- Hangs a drone's camera turret on rubber mounts, and carries its pan motor.
- Datum: pan axis; x forward.
- Above: four rubber mounts, 10 across, with M3 threads on a 64 square.
- Below: pan motor, 46 across, four M2.5 threads, 5 deep, on a 30 circle at 45°. Its leads come up through the middle.
- On top: a controller board, 15 × 40, taped on with its centre at x -28.
- It goes in from below, through a round opening of 120.
- Load: 0.7 kg, about 60 N in a hard landing.
- The camera must not shake. Sheltered, 0 to 40 °C.
- Needed: 60 a year.

Two hole patterns in one plane and a board on top ask for no more than a flat plate. I cut it by laser from 2 mm 6061 and anodise it. Metal keeps the motor's seat flat, and a bend in the plate would tilt the pan axis.

The plate is 76 mm square, which leaves 6 mm of metal outside each mount's centre. With 6 mm corner radii it measures 102.5 mm across the corners and passes the 120 mm opening.

M3 screws go through 3.4 mm holes into the rubber mounts, and 2.8 mm holes take the motor's M2.5 screws. An M2.5 × 6 then has 4 mm in the motor's 5 mm thread and can't bottom. A 16 mm hole in the middle passes the leads. A slot of 40 × 8 mm lies on either side.

CAD program (build123d, mm):

```python
"""Gimbal plate. Hangs on four rubber mounts in the nose"""

import math
from collections import namedtuple
from build123d import *

PLATE_T = 2
Torquer = namedtuple("Torquer", "d stator rotor stator_circle rotor_circle")
PAN_MOTOR = Torquer(46, 7, 11, 30, 24)
DAMPER_SQUARE = 64
GIMBAL_PLATE = 76
CUT = Mode.SUBTRACT


def circle_of(d, count=4, first=45):
    return [(d / 2 * math.cos(math.radians(first + 360 * k / count)), d / 2 * math.sin(math.radians(first + 360 * k / count))) for k in range(count)]


def corners(x, y):
    return [(i * x / 2, j * y / 2) for i in (1, -1) for j in (1, -1)]


with BuildPart() as plate:
    with BuildSketch():
        RectangleRounded(GIMBAL_PLATE, GIMBAL_PLATE, 6)
        Circle(8, mode=CUT)
        with Locations(*corners(DAMPER_SQUARE, DAMPER_SQUARE)):
            Circle(1.7, mode=CUT)
        with Locations(*circle_of(PAN_MOTOR.stator_circle)):
            Circle(1.4, mode=CUT)
        with Locations((0, 30), (0, -30)):
            SlotOverall(40, 8, mode=CUT)
    extrude(amount=PLATE_T)

result = plate.part
```
